- Job: lead liquid feed from a hose through a bioreactor's lid and let it drip into the broth.
- All heights are from the lid's top face. The lid's underside is at -16 mm, and the highest broth level, with all probes immersed, at about -64 mm.
- A fitting with a 4.6 mm bore holds the tube from -24.5 to +9 mm, tightly and for good.
- A second inlet joins from the side. It has a 2.1 mm bore, and its saddle suits a 4.5 mm tube. Its axis crosses this tube's at +15 mm and rises 35° from it. The joint covers the tube up to +22 mm.
- The hose has a 3.5 mm bore, needs 12 mm of grip and is secured with a tie.
- 0.5 bar at most; steam at 121 °C between batches.
- Make 600 a year, two for each vessel.

Where the feed leaves the tube matters most. The lower end hangs at -46 mm, 30 mm below the lid, so drops fall free instead of spreading along its underside. It also stays about 18 mm above the fullest broth, which therefore cannot creep into the feed line.

Stock 316L tube, 4.5 mm outside with a 2.1 mm bore, is sawn to 85 mm, and only its top is turned. The steel suits steam and welds to the fitting and the branch.

The top ends at +39 mm. Above the side joint that leaves 17 mm: 12 mm for the hose and 5 mm for the weld.

A 3.5 mm hose stretches over the 4.5 mm barb, whose tip tapers to 3.7 mm to start it. Behind the barb the tube is necked to 3.7 mm for 5 mm, where the tie can pull the hose in. The wall there is still 0.8 mm.

The second feed enters through a 2.1 mm hole in one side. It is drilled square at +18.2 mm, where the branch's axis meets the tube's surface.

CAD program (FreeCAD, mm):

```python
"""Feed tube."""

from math import radians, tan

import FreeCAD as App
import Part
from FreeCAD import Vector

FEED_D = 4.5
FEED_BORE = 2.1
FEED_END = -46
FEED_TOP = 39
BRANCH_Z = 15
BRANCH_ANGLE = 35
BARB_D, BARB_L, BARB_NECK = 3.7, 2.5, 5  # for 3.5 mm hose and a tie

FEED_HOLE_Z = BRANCH_Z + FEED_D / 2 / tan(radians(BRANCH_ANGLE))

barb_z = FEED_TOP - BARB_L
neck_z = barb_z - BARB_NECK

tube = Part.makeCylinder(FEED_D / 2, neck_z - FEED_END, Vector(0, 0, FEED_END))
neck = Part.makeCylinder(BARB_D / 2, BARB_NECK, Vector(0, 0, neck_z))
barb = Part.makeCone(FEED_D / 2, BARB_D / 2, BARB_L, Vector(0, 0, barb_z))
bore = Part.makeCylinder(FEED_BORE / 2, FEED_TOP - FEED_END, Vector(0, 0, FEED_END))
feed_hole = Part.makeCylinder(FEED_BORE / 2, FEED_D, Vector(0, 0, FEED_HOLE_Z), Vector(1, 0, 0))

feed = tube.fuse(neck).fuse(barb).cut(bore).cut(feed_hole)

result = feed
Part.show(result)
```
